A robot's battery slides in through a window in the rear wall, 254 mm wide and 70 mm high, and a flat hatch closes it. This part keeps rain out between hatch and wall, and also holds the battery home on its plug: the pack's handle, 110 mm wide and 16 mm high, ends level with the wall's outer face, 34 mm above the window's lower edge. From the middle of that edge, the hatch reaches 139 mm to each side, 11 mm down and 83 mm up. Its M4 screws sit at x 0 and ±120, 4 mm below and 75.5 mm above the edge. Tightened, the hatch stands 2 mm off the wall. It is opened at every battery change. Sixty a year.

Two jobs meet in one soft sheet. It is self-adhesive closed-cell foam, 3 mm thick, stuck to the hatch so that it comes away with it. Round the window it is squeezed to 2 mm and seals.

The middle is left in. There the foam is free to stand 1 mm into the window, where it meets the handle and presses the battery onto its plug. A frame-shaped gasket would seal as well but leave the pack loose.

The outline follows the hatch, with 6 mm corners and six 4.5 mm holes. It is laser-cut, which needs no die for sixty a year. The narrowest seal lies at the lower screws, with 1.75 mm of foam between hole and window; that is the place to watch in a rain test.

The model, in CadQuery:

```python
"""Hatch gasket. It lines the whole hatch: it seals round the window, and by the handle it keeps the battery pressed onto its plug.

y is the height over the ground: the middle of the window's lower edge lies at x = 0, y = 126."""

import cadquery as cq

CLEAR = {3: 3.4, 4: 4.5, 5: 5.5, 6: 6.6, 8: 9, 10: 11}  # clearance holes
FOAM_T = 3
FLOOR = 115
WINDOW_HALF, WINDOW_LOW, WINDOW_HIGH = 127, 126, 196  # the battery's way through the rear plate
HATCH_LAP = 12
HATCH_SCREWS = [(x, z) for x in (-120, 0, 120) for z in (WINDOW_LOW - 4, WINDOW_HIGH + 5.5)]

thick = FOAM_T

half = WINDOW_HALF + HATCH_LAP
sheet = (
    cq.Workplane("XY", origin=(0, FLOOR, 0))
    .box(2 * half, WINDOW_HIGH + HATCH_LAP + 1 - FLOOR, thick, centered=(True, False, False))
    .edges("|Z")
    .fillet(6)
    .faces(">Z")
    .workplane(origin=(0, 0, 0))
    .pushPoints(HATCH_SCREWS)
    .hole(CLEAR[4])
)

result = sheet
```
